This is the pivot housing of a rocking axle beam, one per trolley, twelve a year.

It turns by 2 degrees on a fixed pin of 70 mm. Take the point on the pin's axis midway between its two supports as the datum. The pin's supports have their inner faces 160.8 mm either side. Two bronze bushes run on the pin: 80 mm outside, 70 mm long, with a flange of 108 x 5 mm at the outer end that takes thrust against the supports. The beam's two side plates, 25.4 mm thick, lie from 124.6 to 150 mm either side and are welded round the housing. They leave room for up to 125 mm of diameter.

The load is 140 kN down through the pin, and 37 kN along it when the wheels run over a 10 mm sill. Grease must reach both bushes from one point.

Thick tube in S355 gives the shape at once and welds well to the plates: 120.65 mm outside, 76.2 mm bore, cut 310 mm long. It stands 5 mm proud of each plate, which leaves a ledge for the weld. With the 5 mm bush flanges there is 0.8 mm of play to each support.

Both ends are bored to 80 H7, 72 mm deep, 2 mm more than the bush, so the flange seats first. The two seats are finish-bored in one holding, so that the bushes line up. This is done after the plates are welded on, as those welds can draw the tube in by more than the 0.03 mm that H7 allows. The wall round them is 20 mm. The plates sit over the bushes, so the 140 kN passes almost straight through.

The end face takes the thrust: 37 kN on a ring from 82 to 108 mm is 9.5 MPa.

The tube's own bore stays 3 mm clear of the pin all round. That space is the grease store, filled by one nipple hole at mid-length.

The model, in FreeCAD:

```python
"""Rocker boss. Its origin is the datum; z runs along the pin, and x, where the nipple hole lies, points down in the trolley."""

import FreeCAD as App
import Part
from FreeCAD import Vector

BUSH_D = 80
BUSH_L = 70
BOSS_D = 120.65
BOSS_BORE = 76.2
BOSS_HALF = 155


def section(points):
    """Half the section of a round piece, through (diameter, z)."""
    corners = [Vector(d / 2, 0, z) for d, z in points]
    return Part.Face(Part.makePolygon(corners + corners[:1]))


def outside(d, low, high, edge=1):
    return [(d - 2 * edge, low), (d, low + edge), (d, high - edge), (d - 2 * edge, high)]


def both_ends(half):
    return [(d, -z) for d, z in reversed(half)] + half


BOSS_OUT = outside(BOSS_D, -BOSS_HALF, BOSS_HALF)
BOSS_HALF_IN = [(BOSS_BORE, BOSS_HALF - BUSH_L - 2), (BUSH_D, BOSS_HALF - BUSH_L - 2), (BUSH_D, BOSS_HALF - 1), (BUSH_D + 2, BOSS_HALF)]  # 80 H7 seats
BOSS_IN = both_ends(BOSS_HALF_IN)

piece = section(BOSS_OUT + BOSS_IN[::-1]).revolve(Vector(0, 0, 0), Vector(0, 0, 1), 360)
piece = piece.cut(Part.makeCylinder(4, BOSS_D, Vector(0, 0, 0), Vector(1, 0, 0)))  # grease nipple

result = piece
Part.show(result)
```
